Under a delivery drone's hull a flat tray carries the battery on top and a first aid bag below. We build 120 a year.

Datum is the tray's centre; x to the right, y to the rear.
- Supports: side brackets above the tray, with M4 threads at x ±115 and ±131, y ±61.
- Battery: 192 mm wide, 5.4 kg. It slides over the tray from the front, so nothing may stand up. Its latch, an M10 x 1 index plunger, comes up from below at (44, 102).
- Bag hanger underneath: M3 threads at (±19, ±14).
- Housing of the bag's release rod, also underneath: M3 threads at (0, 56) and (0, 104).
- Legs: at y ±61 the space ends 144 mm from the centre.

The bag weighs up to 5 kg. Design for a 3 g landing: 147 N from the bag at the centre and 159 N from the battery, spread over its width. Keep it light; it flies in rain.

A flat sheet does the whole job, so the tray is laser-cut from 3 mm 6061-T6 and anodised. Bent edges would stiffen it, but would get in the way of the battery or the bag.

It spans 230 mm between the inner screws. Eight slots of 52 x 12 mm take out mass, and the weakest section is at their inner ends, where 128 mm of width remains. The landing makes 11 N m there; over 192 mm³ that is 58 MPa, far below yield.

Towards the legs the sheet narrows to four wings, 23 mm wide, which carry the M4 screws and end 138 mm from the centre. The front edge is at y -62, and the rear reaches y 114 to hold the latch.

The screws for hanger and release go in from above, under the battery. Their six holes are countersunk to 6.8 mm, so the heads lie flush and the battery slides over them. The latch screws into a tapped hole.

The model, in CadQuery:

```python
"""Tray."""

import math
import cadquery as cq

M3_CLEAR = 3.4
M4_CLEAR = 4.5
M3_SINK = 6.8
LEG_Y = 61
TRAY_T = 3
TRAY_HALF = [(88, -62, 8), (106, -73, 8), (138, -73, 5), (138, -50, 5), (106, -50, 4), (96, -30, 8), (96, 30, 8), (106, 50, 4), (138, 50, 5), (138, 73, 5), (106, 73, 8), (90, 88, 8), (62, 114, 8)]
TRAY_SCREW_XS, TRAY_SLOT_X, TRAY_SLOT_L, TRAY_SLOT_YS = (115, 131), 57, 52, (-44, 0, 44, 84)
LATCH_AT = (44, 102)
LATCH_D = 10
HANGER_SCREWS = [(x, y) for x in (-19, 19) for y in (-14, 14)]
RELEASE_SCREWS = [(0, 56), (0, 104)]


def outline(points, thickness):
    """A plate within the points; the third number rounds that corner."""
    plate = cq.Workplane("XY").polyline([p[:2] for p in points]).close().extrude(thickness)
    for radius in sorted({p[2] for p in points}):
        corners = [p[:2] for p in points if p[2] == radius]
        plate = (
            plate.edges("|Z")
            .filter(lambda e: any(math.dist((e.Center().x, e.Center().y), c) < 0.01 for c in corners))
            .fillet(radius)
        )
    return plate


TRAY_SCREWS = [(sx * x, sy * LEG_Y) for sx, sy in ((1, -1), (1, 1), (-1, -1), (-1, 1)) for x in TRAY_SCREW_XS]

tray = outline(TRAY_HALF + [(-x, y, r) for x, y, r in TRAY_HALF[::-1]], TRAY_T)
tray = (
    tray.faces(">Z").workplane(origin=(0, 0, TRAY_T))
    .pushPoints([(side * (TRAY_SLOT_X - 8 * (y > 60)), y) for side in (-1, 1) for y in TRAY_SLOT_YS])
    .slot2D(TRAY_SLOT_L, 12)
    .cutThruAll()
)
tray = (
    tray.faces(">Z").workplane(origin=(0, 0, TRAY_T))
    .pushPoints(TRAY_SCREWS)
    .hole(M4_CLEAR)
)
tray = (
    tray.faces(">Z").workplane(origin=(0, 0, TRAY_T))
    .pushPoints([LATCH_AT])
    .hole(LATCH_D)
)
tray = (
    tray.faces(">Z").workplane(origin=(0, 0, TRAY_T))
    .pushPoints(HANGER_SCREWS + RELEASE_SCREWS)
    .cskHole(M3_CLEAR, M3_SINK, 90)
)

result = tray
```
